- Service panel on the narrow end of a robot's shoulder housing, in front of a motor.
- Datum: centre line of the end face, z from the top of the swing bearing. Depths run inward from the housing's outer skin.
- It fills the end between two rounded corner pieces, whose edges are just past z 88 and z -147. The housing is 112 mm wide, and the front and rear panels end 2 mm inside the skin.
- Tongues of the corner pieces lie 2.1 mm inside the skin. Straps behind them have M3 threads at 45 mm either side of the centre line, at z 80 and z -139.
- The motor's case comes within 5.4 mm of the skin.
- No load but knocks. Indoors, visible.
- Quantity: 150 a year.

Space settles the thickness. The motor's case is 5.4 mm behind the skin and the tongues start at 2.1 mm, so a flat 2 mm sheet fits flush and leaves 3.4 mm to the motor. Folded edges would run into the tongues and aren't needed, because the panel is backed at both ends.

It is aluminium, laser-cut to 112 x 235 mm and powder-coated black. The full 112 mm width covers the cut edges of the front and rear panels, so from the end only one clean face shows.

Four 3.4 mm holes take M3 screws into the straps. They clamp the tongues between panel and strap, which also pulls the corner pieces into line. Taking out four screws bares the motor without disturbing the other covers.

The model, in CadQuery:

```python
"""End cover. x starts at the swing bearing's axis, so the housing's outer skin is at x -161 and depths run toward +x."""

import cadquery as cq

CLEAR = {2.5: 2.9, 2.9: 3.4, 3: 3.4, 4: 4.5, 5: 5.5, 6: 6.6, 8: 9, 10: 11}

SHEET_T = 2
CASE_LEFT = -161
CASE_Y = 56
CAP_Z = 88
TUB_Z = -147
END_SCREWS = [(y, z) for z in (CAP_Z - 8, TUB_Z + 8) for y in (-45, 45)]

cover = (
    cq.Workplane("YZ", origin=(CASE_LEFT, 0, 0))
    .moveTo(0, (TUB_Z + CAP_Z) / 2)
    .rect(2 * CASE_Y, CAP_Z - TUB_Z)
    .pushPoints(END_SCREWS)
    .circle(CLEAR[3] / 2)
    .extrude(SHEET_T)
)

result = cover
```
